- Carries two small pneumatic grippers at the end of a robot's tool column.
- Datum: column centre on the plate's gripper side; z toward the column.
- Column: 80 × 80 mm channel, 10 mm walls, open toward −y; four M5 threads at x ±35, y ±30.
- Grippers: bodies 44 × 60 mm, centred at x −22 and x 70, from y −58 to 2. Each is held by two M5 screws at 15 mm either side of its centre, y −48.
- Each gripper has two 11 mm air fittings, at its centre and 14 mm to +x, y −19. They stand 26 mm up from its top.
- A 6 mm side cheek closes the end at x −80, with two M5 screws at y ±35.
- Each gripper weighs 0.44 kg and lifts 0.5 kg.
- Coolant mist; 3,000 a year.

The loads are small, so the screws decide the thickness. A 10 mm plate gives the gripper screws 10 mm of thread. It also leaves 2.5 mm of metal on each side of the M5 threads that hold the cheek in its edge.

The outline is a plain rectangle, 178 × 112 mm, with 4 mm corners. It covers both gripper bodies and runs to x −80 for the cheek.

The air fittings stand taller than the plate is thick, so two slots of 28 × 14 mm let them through with 1.5 mm to spare. The left slot opens into the column's hollow, where its hoses are sheltered; the right one lies outside the column.

The column screws are countersunk from below, since their heads would keep the left gripper from lying flat. 6061-T6 keeps weight off the wrist. The plate is laser cut, drilled and tapped in a jig, and anodised against the mist.

The part in build123d (millimetres):

```python
"""Tool plate."""

from dataclasses import dataclass
from math import acos, atan2, copysign, cos, degrees, hypot, radians, sin, tan
from build123d import *

PITCH = {3: 0.5, 4: 0.7, 5: 0.8, 6: 1, 8: 1.25, 10: 1.5, 12: 1.75, 16: 2}
CLEAR = {3: 3.4, 4: 4.5, 5: 5.5, 6: 6.6, 8: 9, 10: 11, 12: 13.5, 16: 18}


def polar(radius, angle, centre=(0, 0)):
    return centre[0] + radius * cos(radians(angle)), centre[1] + radius * sin(radians(angle))


def grid(us, vs):
    return [(u, v) for u in us for v in vs]


TOOL_PLATE_THICK = 10
COLUMN_SCREWS, GRIPPERS = grid((-35, 35), (-30, 30)), (-22, 70)


def half_section(points):
    """Half of a round piece, from (radius, height) points, in the XZ plane."""
    with BuildSketch(Plane.XZ) as sketch:
        with BuildLine():
            Polyline(*points, close=True)
        make_face()
    return sketch.sketch


def rounded(corners):
    """The corner circles of a polygon of (u, v, radius) corners; hollow corners get a negative radius."""
    if sum(a[0] * b[1] - b[0] * a[1] for a, b in zip(corners, corners[1:] + corners[:1])) < 0:
        corners = corners[::-1]
    circles = []
    for k, (u, v, r) in enumerate(corners):
        a, b = ((Vector(*corners[i % len(corners)][:2]) - Vector(u, v)).normalized() for i in (k - 1, k + 1))
        centre = Vector(u, v) + (a + b) * (r / abs(a.cross(b).Z))
        circles.append((centre.X, centre.Y, copysign(r, b.cross(a).Z)))
    return circles


def oblong(u0, v0, u1, v1, r):
    return rounded([(u0, v0, r), (u1, v0, r), (u1, v1, r), (u0, v1, r)])


def belt(circles, inset=0.0):
    """The face within a line that runs anticlockwise round (u, v, radius) circles."""
    circles = [(u, v, r - inset) for u, v, r in circles]
    pairs = list(zip(circles, circles[1:] + circles[:1]))
    ways = [degrees(atan2(b[1] - a[1], b[0] - a[0]) - acos((a[2] - b[2]) / hypot(b[0] - a[0], b[1] - a[1]))) for a, b in pairs]
    edges = []
    for k, (a, b) in enumerate(pairs):
        if a[2]:
            turn = (ways[k] - ways[k - 1]) % copysign(360, a[2])
            edges.append(Edge.make_three_point_arc(*(polar(a[2], ways[k - 1] + turn * t, a) for t in (0, 0.5, 1))))
        edges.append(Edge.make_line(polar(a[2], ways[k], a), polar(b[2], ways[k], b)))
    return Face(Wire(edges))


@dataclass
class Side:
    """A flat place on a piece: the plane that it is sketched on, and the way out of the metal."""
    plane: Plane
    out: Vector

    def at(self, place=(0, 0), depth=0.0):
        return Location(Plane(self.plane.from_local_coords(tuple(place[:2])) - self.out * depth, self.plane.x_dir, self.out))

    def sketch(self, face, depth=0.0):
        return Pos(self.out * -depth) * (self.plane * face)

    def deeper(self, depth):
        return Side(Plane(self.plane.origin - self.out * depth, self.plane.x_dir, self.plane.z_dir), self.out)


def side(name, level, centre=(0, 0)):
    """The side that looks along "+X", "-Y" and so on; places on it are the other two of x, y, z, from centre."""
    flat, unit = {"X": (Plane.YZ, Vector(1, 0, 0)), "Y": (Plane.XZ, Vector(0, 1, 0)), "Z": (Plane.XY, Vector(0, 0, 1))}[name[1]]
    return Side(Plane(unit * level + flat.from_local_coords(centre), flat.x_dir, flat.z_dir), unit * (1 if name[0] == "+" else -1))


@dataclass
class Holes:
    """Drilled holes. thread: (size, depth); head: (diameter, height) of a counterbore that stands on the side; sink: a countersink's diameter."""
    name: str
    on: Side
    places: list
    d: float
    depth: float
    thread: tuple = None
    head: tuple = None
    sink: float = 0
    reamed: bool = False

    def cut(self):
        r, wide = self.d / 2, (self.thread[0] if self.thread else self.d) / 2
        points = [(0, self.head[1]), (self.head[0] / 2, self.head[1]), (self.head[0] / 2, 0)] if self.head else [(0, 0)]
        points += [(self.sink / 2, 0), (wide, wide - self.sink / 2)] if self.sink else [(wide, 0)]
        if self.thread:
            points += [(wide, -self.thread[1]), (r, -self.thread[1])]
        points += [(r, -self.depth), (0, -self.depth - r * tan(radians(20)))]
        hole = Solid.revolve(half_section(points).face(), 360, Axis.Z)
        with Locations(*(self.on.at(p) for p in self.places)):
            add(hole, mode=Mode.SUBTRACT)


def tapped(name, on, places, size, depth, head=None):
    return Holes(name, on, places, round(size - PITCH[size] + 0.01, 1), depth + 2 * PITCH[size], (size, depth), head)


def countersunk(name, on, places, size, depth):
    return Holes(name, on, places, CLEAR[size], depth, sink=round(2.24 * size + 0.1, 1))  # ISO 10642


def machine(features):
    for feature in features:
        feature.cut()


TOOL_PLATE_END = -80
CHEEK_SCREWS = grid((-35, 35), (TOOL_PLATE_THICK / 2,))
GRIPPER_PORTS = grid((0, 14), (-19,))
GRIPPER_SCREWS = grid((-15, 15), (-48,))
TOOL_PLATE_HOLES = [*[tapped("gripper screws", side("-Z", 0, (x, 0)), GRIPPER_SCREWS, 5, 12) for x in GRIPPERS],
                    countersunk("column screws", side("-Z", 0), COLUMN_SCREWS, 5, 10.2), tapped("cheek screws", side("-X", TOOL_PLATE_END), CHEEK_SCREWS, 5, 12)]


def tool_plate_blank():
    with BuildPart() as plate:
        with BuildSketch():
            add(belt(oblong(TOOL_PLATE_END, -58, 98, 54, 4)))
            with Locations(*((x + 7, GRIPPER_PORTS[0][1]) for x in GRIPPERS)):
                SlotOverall(28, 14, mode=Mode.SUBTRACT)
        extrude(amount=TOOL_PLATE_THICK)
    return plate.part


blank = tool_plate_blank()
features = TOOL_PLATE_HOLES

with BuildPart() as piece:
    add(blank)
    machine(features)

result = piece.part
```
